In a toy dart launcher this sliding piece holds the loaded dart until a child presses a round badge.

Datum: bore's axis; z up from the elbow centre, y backward, muzzle down.
- It slides along y through a barrel slot 9.4 mm wide, z −41.1 to −43.5. Travel 2.1 backward.
- Dart: 6 wide, 5 deep. Its rear rib, 1.8 thick, reaches y 2.5 and has a notch down to y 0.9, whose upper face rests at z −41.2. The dart has 0.25 play a side and pushes down with 6 N.
- The dart is loaded tail first and must push the catch aside itself. At the tail its rear rib starts at y 0.9, and it rises to y 2.5 over a length of 13.3.
- Return spring: 5 outside, 0.4 wire, from y 8.6 to a seat at y 15.
- The badge is in front, with a socket 5.1 x 2.3, z −33.5 to −35.7, from y −17.5 to −21.4.
- A forward stop stands at y −12.6.
- 100,000 a year.

Slot and badge lie at different heights, so the catch is a flat plate with a riser in front and a tongue that is glued in the badge.

The plate is 9.2 wide and 2.2 thick, with 0.1 of room each way in the slot. The dart passes through a window in it. The window's rear edge lies at y 1.05 and stands 1.45 deep in the dart's notch. On a rib of 1.8 that gives 2.6 mm², so 6 N makes only 2.3 MPa, well within ABS. Pressed by 2.1, the edge moves to 3.15 and clears the rib even when the dart lies fully back in its play.

Under that edge a lead-in, 0.6 wide and 1 high, lets the incoming tail push the catch back, wherever the dart lies in the bore.

A tapered stub at the rear centres the spring. The piece is injection moulded, with a parting that steps up under the tongue, so it needs no slide.

The part in CadQuery (millimetres):

```python
"""Catch."""

import math
import cadquery as cq

THICK = 1.8
RIB_DRAFT = 0.6
SHUT_DRAFT = 3  # of edges along which a mould's halves shut on each other
PEG_FLOOR = 17
TRIGGER_Z = -29.5
TRIGGER_FACE = -23.2
TRIGGER_TRAVEL = 2.1
DART_W = 6
DART_H = 5
DART_WEB = 1.8
SPRING_FITTED = 6.4
PLUNGER_T = 1.5
STROKE = 15
DART_TAIL = -PEG_FLOOR - SPRING_FITTED - PLUNGER_T
CATCH_TOP = DART_TAIL - STROKE - 1.3
CATCH_T = 2.2
CATCH_W = 9.2
CATCH_BACK = 8.6
CATCH_LEAD_W, CATCH_LEAD_H = 0.6, 1  # the lead-in under the catch's edge, wider than the dart's play in the bore


def tan(angle):
    return math.tan(math.radians(angle))


RISER_Y = (-12.6, -10.6)
TONGUE_W = 5
TONGUE_Z = (TRIGGER_Z - 6.2, TRIGGER_Z - 4)


def make_catch():
    """Slides across the barrel; the rear edge of its window stands in the dart's notch, and has a lead-in for the dart's tail."""
    low, (z0, z1) = CATCH_TOP - CATCH_T, TONGUE_Z
    half, edge = DART_W / 2 + 0.3, DART_WEB / 2 + 0.15

    plate = (
        cq.Workplane("XY", origin=(0, (RISER_Y[0] + CATCH_BACK) / 2, low))
        .rect(CATCH_W, CATCH_BACK - RISER_Y[0])
        .extrude(CATCH_T)
        .edges("|Z")
        .fillet(0.5)
    )
    nose = (
        cq.Workplane("XY", origin=(0, 0, low))
        .polyline([
            (1.5, CATCH_BACK - 1), (1.5, CATCH_BACK + 1.5), (0.4, CATCH_BACK + 3),
            (-0.4, CATCH_BACK + 3), (-1.5, CATCH_BACK + 1.5), (-1.5, CATCH_BACK - 1),
        ])
        .close()
        .extrude(CATCH_T)
    )

    # The riser and tongue: their side view, trimmed to their drafted front view
    foot = TONGUE_W / 2 + (z0 - CATCH_TOP) * tan(SHUT_DRAFT)
    tip = TONGUE_W / 2 - (z1 - z0) * tan(RIB_DRAFT)
    front = (
        cq.Workplane("XZ")
        .polyline([
            (-foot, CATCH_TOP), (foot, CATCH_TOP), (TONGUE_W / 2, z0),
            (tip, z1), (-tip, z1), (-TONGUE_W / 2, z0),
        ])
        .close()
        .extrude(30)
    )
    riser = (
        cq.Workplane("YZ")
        .polyline([
            (RISER_Y[0], CATCH_TOP), (RISER_Y[1], CATCH_TOP), (RISER_Y[1] - 0.4, z1),
            (TRIGGER_FACE + THICK, z1), (TRIGGER_FACE + THICK, z0), (RISER_Y[0] - 0.1, z0),
        ])
        .close()
        .extrude(CATCH_W / 2, both=True)
        .intersect(front)
    )

    window_front = -DART_H / 2 - TRIGGER_TRAVEL - 0.5
    window = (
        cq.Workplane("XY", origin=(0, (window_front + edge) / 2, low - 1))
        .rect(2 * half, edge - window_front)
        .extrude(CATCH_T + 2)
    )
    lead_in = (
        cq.Workplane("YZ")
        .polyline([(edge, low), (edge + CATCH_LEAD_W, low), (edge, low + CATCH_LEAD_H)])
        .close()
        .extrude(half, both=True)
    )
    return plate.union(nose).union(riser).cut(window).cut(lead_in)


result = make_catch()
```
